This piece is the skeleton inside a patrol robot's panning head. The datum is the pan axis and the top of the neck's flange; y points to the face.

- Flange: 52 mm across, with four M4 threads on a 42 mm circle, and a 13 mm bore for wires. Its screws go in from above.
- Head shell: screws at x ±64, heights 40 and 97; side caps at x ±86, heights 52 and 107. All bear on a plane at y −32, from behind, and take 3.5 mm tapping screws from the front.
- Cameras at height 164: two stand on top (y 40, M3 at x ±18; y 80, M3 at x ±24). The others hang below (y 76, M3 at x ±60; x ±78, M3 at y −14 and 2). The camera at y 80 needs threads in this piece; the others have their own.
- Video encoder low down at y 60, M4 at x ±56; radio at height 48, M4 at x ±44.

Room: y up to 100; x ±70 up to height 14, widening to ±100 at height 42 and above.

Someone may push the head with 100 N at height 122. Ten a year.

Three levels of fixings, a base, a back and a shelf, make a C, which one bent sheet gives without joints. It is 4 mm aluminium 5052-H32, laser-cut, bent twice and tapped. At this thickness M3 and M4 threads hold small units without nuts.

Base and shelf are 124 mm deep, and the back is 164 mm high with its rear face at y −32, where shell and caps bear. The base is 126 mm wide, because the head closes in there; above, the sheet widens to 190 mm for the caps and side cameras.

A 16 mm hole passes the wires. A 44 × 42 mm window in the shelf, right over the flange, lets a driver down to the four neck screws.

The push gives 100 N × 122 mm = 12.2 N m. At the row of screws the round flange grips only 43 mm of the base's width, and two 4.5 mm holes leave 34 mm of that. If this alone carries the moment, the stress is 12,200/(34 × 4²/6) = 135 MPa, about 70% of the alloy's yield strength of about 190 MPa.

CAD program (OpenSCAD, mm):

```openscad
// Head frame. Its origin is the middle of the base's front edge, and its +y points to the back of the head.

$fn = 96;

SHEET = 4;
HEAD_FRAME_Z = 1228;
HEAD_CIRCLE = 42;
UPRIGHT_Y = -32;
FRAME_FRONT_Y = 92;
SHELF_Z = 1392;
SHELL_SCREWS = [[64, 1268], [64, 1325]];
CAP_SCREWS = [[86, 1280], [86, 1335]];
VIDEO_ENCODER = [100, 58, 20];
RADIO = [76, 44, 12];
CLEAR_3 = 3.4;
CLEAR_4 = 4.5;
SIDES = [1, -1];

ENCODER_Y = 60;
RADIO_Z = 1276;
DEPTH_Y = 76;
TAG_Y = 40;
SIDE_CAMERA_X = 78;
CORRIDOR_Y = 80;
CORRIDOR_SCREWS = 48;

reach = FRAME_FRONT_Y - UPRIGHT_Y;
height = SHELF_Z - HEAD_FRAME_Z;
base_x = 63;   // half widths
shelf_x = 95;
bend_r = 2 * SHEET;   // outside of the bends
eps = 0.01;

function grid(x, y, at = [0, 0]) =
    [for (i = x > 0 ? SIDES : [0], j = y > 0 ? SIDES : [0]) at + [i * x / 2, j * y / 2]];

function circle_of(count, d, start = 0, at = [0, 0]) =
    [for (k = [0 : count - 1]) let (a = start + 360 * k / count) at + d / 2 * [cos(a), sin(a)]];

function ears(size, at = [0, 0]) = grid(size.x + 12, 0, at);

// Distance back from the base's front edge, and height above its underside
function back(y) = FRAME_FRONT_Y - y;
function up(z) = z - HEAD_FRAME_Z;

module round_outer(r) {
    offset(r = r) offset(delta = -r) children();
}

module round_inner(r) {
    offset(r = -r) offset(delta = r) children();
}

// Holes through a sheet that lies on z = 0
module drill(places, d) {
    for (p = places)
        translate([p.x, p.y, -eps])
            cylinder(d = d, h = SHEET + 2 * eps);
}

// A rounded opening through a sheet that lies on z = 0
module window(at, w, h) {
    translate([at.x, at.y, -eps])
        linear_extrude(SHEET + 2 * eps)
            round_outer(min(w, h, 60) / 4)
                square([w, h], center = true);
}

module on_upright() {
    translate([0, reach, 0]) rotate([90, 0, 0]) children();
}

module on_shelf() {
    translate([0, 0, height - SHEET]) children();
}

// The folded sheet from the side: base, upright and shelf
module section() {
    intersection() {
        difference() {
            round_outer(bend_r)
                translate([-20, 0])
                    square([reach + 20, height]);
            round_outer(bend_r - SHEET)
                translate([-30, SHEET])
                    square([reach + 30 - SHEET, height - 2 * SHEET]);
        }
        translate([0, -1]) square([reach + 1, height + 2]);
    }
}

// The upright from the front, run past its top and bottom
module outline() {
    round_outer(6) round_inner(4)
        polygon([
            [-base_x, -20], [base_x, -20], [base_x, up(1242)], [shelf_x, up(1270)],
            [shelf_x, height + 20], [-shelf_x, height + 20], [-shelf_x, up(1270)], [-base_x, up(1242)]
        ]);
}

// Rounds the front corners of a sheet that lies on z = 0
module front_corners(x, r) {
    for (side = [0, 1])
        mirror([side, 0, 0])
            translate([x - r, 0, -eps])
                linear_extrude(SHEET + 2 * eps)
                    difference() {
                        translate([0, -1]) square([r + 1, r + 1]);
                        translate([0, r]) circle(r);
                    }
}

module folded() {
    intersection() {
        rotate([90, 0, 90])
            linear_extrude(2 * shelf_x + 10, center = true)
                section();
        translate([0, reach + 1, 0])
            rotate([90, 0, 0])
                linear_extrude(reach + 2)
                    outline();
    }
}

difference() {
    folded();

    // base
    front_corners(base_x, 14);
    drill([[0, back(0)]], 16);
    drill(circle_of(4, HEAD_CIRCLE, 45, [0, back(0)]), CLEAR_4);
    drill(ears(VIDEO_ENCODER, [0, back(ENCODER_Y)]), 4);

    // upright
    on_upright() {
        drill([for (p = concat(SHELL_SCREWS, CAP_SCREWS), side = SIDES) [side * p.x, up(p.y)]], CLEAR_4);
        drill(ears(RADIO, [0, up(RADIO_Z)]), 4);
    }

    // shelf
    on_shelf() {
        front_corners(shelf_x, 10);
        drill(grid(120, 0, [0, back(DEPTH_Y)]), CLEAR_3);
        drill(grid(36, 0, [0, back(TAG_Y)]), CLEAR_3);
        drill(grid(2 * SIDE_CAMERA_X, 16, [0, back(-6)]), CLEAR_3);
        window([0, back(1)], 44, 42);  // the driver's way to the shaft's screws
        drill(grid(CORRIDOR_SCREWS, 0, [0, back(CORRIDOR_Y)]), 3);
    }
}
```
